- Is the fixed axle of a small pulley that turns finger cords round inside a hand's palm.
- Heights are measured from the back of the palm.
- The aluminium case has a ledge at 8 mm, with a 3 mm hole right through it to the back, opened to 3.5 mm over the top 0.5 mm.
- The brass pulley has a 2.8 mm bore from 8.1 to 12.25 mm. Above that it is open to 3.7 mm, as room for whatever holds it down. It needs about 0.05 mm of end play at either side.
- The lid's underside is at 14 mm.
- Cords lie at 10.5 mm. The worst case nearly doubles back on itself with up to 59 N, friction left out, so the axle sees up to 118 N sideways.
- The pulley must come off for service.
- 10 pieces a year.

With 118 N acting 2.45 mm above the shoulder, the axle bends by 289 N mm. A journal of 2.76 mm has 2.06 mm³ there, so it sees 140 MPa. That suits 303 stainless, which yields above 200 MPa and also runs well in brass. Every face is round, so the post is turned.

Its shank, 2.95 mm thick, is bonded into the case over 7.3 mm. That is long compared with the overhang, so the bond is loaded gently. A 3.4 mm collar sits in the ledge's recess and sets the height. It ends at 8.05 mm, which holds the pulley 0.05 mm clear.

The journal ends at 12.3 mm, 0.05 mm above the pulley's inner floor. A washer clamped on it by an M1.6 screw therefore holds the pulley without pinching it. The thread is 3.3 mm deep and stops at 9 mm, so the most loaded section stays solid.

The part in CadQuery (millimetres):

```python
"""Pulley post."""

import cadquery as cq

THREAD = 1.6
LEAD_IN, BREAK = 0.3, 0.2  # chamfers that lead a piece in, and that break an edge
PLAY = 0.04  # of a running fit
BOND = 0.05  # of a glued seat
CASE_H = 15
LEDGE_Z = 8
LID_T = 1
LID_Z = CASE_H - LID_T
PULLEY_BORE = 2.8
PULLEY_PLAY = 0.05
PULLEY_Z, PULLEY_UNDER_LID = LEDGE_Z + 2 * PULLEY_PLAY, 3 * PULLEY_PLAY  # a pulley fills the room from ledge to lid: a slack cord can't leave it, and slides back into its cove
PULLEY_SINK = 1.6
POST_D, POST_SINK, POST_SEAT, POST_SHORT, POST_TAP = 3.4, 0.5, 3, 0.2, 3.3  # its collar is let into the ledge
PULLEY_H = LID_Z - PULLEY_UNDER_LID - PULLEY_Z
PULLEY_TOP = PULLEY_Z + PULLEY_H - PULLEY_SINK + PULLEY_PLAY  # of its post


def upright(*points):
    """A half section (radius, z), to be revolved about z."""
    return cq.Workplane("XZ").polyline(points).close()


shank, journal, shoulder = (POST_SEAT - BOND) / 2, (PULLEY_BORE - PLAY) / 2, PULLEY_Z - PULLEY_PLAY
collar = LEDGE_Z - POST_SINK
post = (
    upright(
        (0, POST_SHORT), (shank - LEAD_IN, POST_SHORT), (shank, POST_SHORT + LEAD_IN), (shank, collar), (POST_D / 2, collar), (POST_D / 2, shoulder),
        (journal, shoulder), (journal, PULLEY_TOP - BREAK / 2), (journal - BREAK / 2, PULLEY_TOP), (0, PULLEY_TOP))
    .revolve(360, (0, 0, 0), (0, 1, 0))
    .faces(">Z").workplane(origin=(0, 0, PULLEY_TOP))
    .hole(THREAD, POST_TAP)
)

result = post
```
